The rod links an air piston to an output plate over 40 mm of stroke. Distances in mm from its shoulder at the piston, forwards positive.

- Piston end: passes a 6 mm reamed ring from 0 to -4.5, then an M5 thread with 9.3 usable. Tightened to 1.5 N m and locked.
- Retracted, an 8 mm bronze bush lies at 42 to 46, and an 8 mm rubber seal ends in a wiper lip at 51.5. The rod enters both from the piston's side, output end first.
- Output end: bears on a seat floor at 57.5, in a slot 7.4 wide and 2 deep that must stop it turning but allow sideways float. An M5 screw enters by 9.3.
- 201 N thrust; 700 N either way at the stops.
- Greased once; damp air possible; 5,000 a year.

Damp air and a rubber lip call for a smooth surface that won't rust, so I take stainless 303, turn the ends and grind the running length to 7.96 mm.

At the piston end a 5.96 mm pilot, 3 mm long, centres the rod over the last turns of the M5 thread. The relief behind the pilot is the weakest place, at 3.8 mm. Clamp and impact together give (1,500 + 700) / 11.3 = 194 MPa.

The output end is tapped M5, 11 mm deep. Two flats, 7 mm apart and 2.5 mm long, take a spanner and then lie in the slot with 0.2 mm a side.

Square steps at those flats would cut the seal as the rod is pushed through. They run out in 20° ramps, which lift the lips gently. The ramps end 53.7 mm from the shoulder, 2.2 mm outside the wiper, so the seal always runs on a full round.

CAD program (FreeCAD, mm):

```python
"""Piston rod. z = 0 is the shoulder. The spigot points to -z, and is locked in the piston with compound."""

from math import radians, tan

import FreeCAD as App
import Part
from FreeCAD import Vector

STROKE = 40
M5 = 5
M5_CORE = 4.2
M5_SINK = 5.5
DRILL_POINT = 118
LEAD_ANGLE = 30  # lead-ins for seals and press fits
EDGE = 0.3
HOUSING_L = 78
CAP_DEPTH = 9.5  # from each end face to the inner face of its cap, which the air holds on the circlip
ROD_NOMINAL = 8
BUMPER_H = 4
PISTON_L = HOUSING_L - 2 * (CAP_DEPTH + BUMPER_H) - STROKE
RETAINER_BORE = 6
YOKE_GAP = 2
ROD_SEAT_DEPTH = 2
ROD_D = ROD_NOMINAL - 0.04
ROD_LEAD = 0.4
ROD_FLATS = 7
FLATS_L = 2.5
RAMP_ANGLE = 20  # the piston rod's flats run out so, to lift the lips of its seal
PILOT_D, PILOT_L, SPIGOT_L = RETAINER_BORE - 0.04, 3, 12.5
THREAD_RELIEF_D, THREAD_RELIEF_W, THREAD_CHAMFER = 3.8, 1.6, 0.6
ROD_THREAD, ROD_DRILLED = 11, 14
PISTON_Y = CAP_DEPTH + BUMPER_H
YOKE_Y = HOUSING_L + YOKE_GAP
ROD_END_Y = YOKE_Y + ROD_SEAT_DEPTH
ROD_L = ROD_END_Y - PISTON_Y - PISTON_L
RAMP_L = (ROD_D - ROD_FLATS) / 2 / tan(radians(RAMP_ANGLE))


def lead(rise):
    """Length of a lead-in cone that rises so much a side."""
    return rise / tan(radians(LEAD_ANGLE))


def point(d):
    """Length of a drill's point."""
    return d / 2 / tan(radians(DRILL_POINT / 2))


def half_section(*corners):
    """A half section about Z, from corners (diameter, z)."""
    points = [Vector(d / 2, 0, z) for d, z in corners]
    return Part.Face(Part.makePolygon(points + points[:1]))


def cutter(*corners):
    """What a hole takes away under a face at z = 0, from corners (diameter, depth)."""
    last_d, last_depth = corners[-1]
    flat_floor = [(0, -last_depth)] if last_d else []
    section = half_section((0, 0), *[(d, -depth) for d, depth in corners], *flat_floor)
    return section.revolve(Vector(0, 0, 0), Vector(0, 0, 1), 360)


def tapped(thread, drilled):
    """A blind, countersunk M5 hole."""
    return cutter((M5_SINK, 0), (M5, (M5_SINK - M5) / 2), (M5, thread), (M5_CORE, thread), (M5_CORE, drilled), (0, drilled + point(M5_CORE)))


relief_end = -PILOT_L - THREAD_RELIEF_W
section = half_section((0, -SPIGOT_L), (M5 - 2 * THREAD_CHAMFER, -SPIGOT_L), (M5, THREAD_CHAMFER - SPIGOT_L), (M5, relief_end),
                       (THREAD_RELIEF_D, relief_end), (THREAD_RELIEF_D, -PILOT_L), (PILOT_D - 2 * EDGE, -PILOT_L), (PILOT_D, EDGE - PILOT_L), (PILOT_D, 0),
                       (ROD_D, 0), (ROD_D, ROD_L - lead(ROD_LEAD)), (ROD_D - 2 * ROD_LEAD, ROD_L), (0, ROD_L))
rod = section.revolve(Vector(0, 0, 0), Vector(0, 0, 1), 360)
hole = tapped(ROD_THREAD, ROD_DRILLED)
rod = rod.cut(hole.translated(Vector(0, 0, ROD_L)))

# The flats take a spanner while the piston goes on, then key the rod in the yoke; their ramps end 2.2 outside the wiper
corners = [(ROD_FLATS / 2, ROD_L), (ROD_FLATS / 2, ROD_L - FLATS_L), (ROD_D - ROD_FLATS / 2, ROD_L - FLATS_L - 2 * RAMP_L), (ROD_D - ROD_FLATS / 2, ROD_L)]
points = [Vector(x, -ROD_D / 2, z) for x, z in corners]
flat = Part.Face(Part.makePolygon(points + points[:1])).extrude(Vector(0, ROD_D, 0))
rod = rod.cut(flat).cut(flat.mirror(Vector(0, 0, 0), Vector(1, 0, 0)))

result = rod
Part.show(result)
```
